Design the spindle that carries one propeller and its gear on a camera drone. It runs outdoors at up to 4,500 rpm. Heights are in mm from the top face of the upper bearing.

- Two 3 x 8 x 3 ball bearings, at 0 to -3 and -16 to -19; inner rings 4.6 across. Neither may be preloaded along the axis.
- The spindle goes in from above and must not come out under 2.1 N of lift.
- Plastic gear, bore 2.95, pressed on from +1 to +10. It drives the propeller directly through dogs.
- Propeller, bore 3.02, from +7.8 to +21. An M2 x 5 screw with a 4 mm head holds it down and must not squeeze its plastic.
- After a tumble, 4.7 N can push sideways at +33.8.
- There is free room below the lower bearing.

Quantity: 400,000 a year.

Bending sets the strength, since the dogs carry the drive torque. At the middle of the upper bearing it is 4.7 x 35.3 = 166 N mm. A 3 mm shaft has a section modulus of 2.65 mm³, so the stress is 63 MPa, which stainless 304 takes, and it doesn't rust outdoors.

A collar 4.4 mm across and 1 mm high rests on the upper inner ring and seats the gear at +1. At 400,000 a year I head it from wire instead of turning the whole shaft down from thicker bar. The bearing journals are then ground, and the gear's seat, drawn plain, gets a rolled knurl from +1.5 to +7. It stops there because its raised crests would jam in the propeller's 3.02 mm bore, which starts at +7.8.

A 2.3 mm groove below the lower bearing takes a circlip. Its upper edge is 0.2 mm under the bearing, which leaves end float and no preload. The shaft ends at +21.15, which is 0.15 mm above the propeller's inner floor. Level with the floor it would be too short: the moulded gear and propeller under the screw's head can each come out 0.05 mm high, so the floor could stand 0.1 mm above the steel, and the screw would then squeeze the plastic. The extra 0.15 mm covers that and leaves 0.05 mm for the shaft's own length, so the screw always seats on steel. The propeller can then rise 0.3 mm at most before the head stops it, and the dogs, which overlap by 2.2 mm, stay engaged. The M2 thread is 5.8 mm deep.

CAD program (FreeCAD, mm):

```python
"""Propeller shaft. Heights count from the floor under the drone; the top face of the upper bearing is at z = 130."""

import FreeCAD as App
import Part
from FreeCAD import Vector

CARRIER_TOP = 130
SHAFT_D = 3
TUBE_BOTTOM = 111
END_FLOAT = 0.2  # between the circlip and the lower bearing, so that nothing preloads the balls
SHAFT_TOP, SHAFT_COLLAR_D, SHAFT_COLLAR, SHAFT_TAIL = 151.15, 4.4, 1, 1.2  # the top stands 0.15 above the propeller's floor, so that the screw seats on steel
CIRCLIP_GROOVE = 2.3
CIRCLIP_THICK = 0.6
GROOVE_TOP, GROOVE_WIDTH = TUBE_BOTTOM - END_FLOAT, CIRCLIP_THICK + 0.04
SHAFT_FOOT, GEAR_SEAT = GROOVE_TOP - GROOVE_WIDTH - SHAFT_TAIL, CARRIER_TOP + SHAFT_COLLAR
PROPELLER_SCREW = 2
SHAFT_PITCH = 0.4
SHAFT_THREAD = 5.8
SHAFT_DRILLED = 7


def hole(mouth, depth, d):
    """A round hole on the axis, going down from its mouth."""
    return Part.makeCylinder(d / 2, depth, Vector(0, 0, mouth - depth))


def turned(*outline):
    """Revolves about z a half section given as (radius, height) corners."""
    points = [Vector(x, 0, z) for x, z in outline]
    face = Part.Face(Part.makePolygon(points + points[:1]))
    return face.revolve(Vector(0, 0, 0), Vector(0, 0, 1), 360)


def make_shaft():
    r, collar, groove = SHAFT_D / 2, SHAFT_COLLAR_D / 2, CIRCLIP_GROOVE / 2
    shaft = turned((0, SHAFT_FOOT), (r - 0.3, SHAFT_FOOT), (r, SHAFT_FOOT + 0.3), (r, GROOVE_TOP - GROOVE_WIDTH), (groove, GROOVE_TOP - GROOVE_WIDTH), (groove, GROOVE_TOP),
                   (r, GROOVE_TOP), (r, CARRIER_TOP), (collar, CARRIER_TOP), (collar, GEAR_SEAT), (r, GEAR_SEAT), (r, SHAFT_TOP - 0.15), (r - 0.15, SHAFT_TOP), (0, SHAFT_TOP))
    shaft = shaft.cut(hole(SHAFT_TOP, SHAFT_THREAD, PROPELLER_SCREW))
    shaft = shaft.cut(hole(SHAFT_TOP, SHAFT_DRILLED, PROPELLER_SCREW - SHAFT_PITCH))
    return shaft


result = make_shaft()
Part.show(result)
```
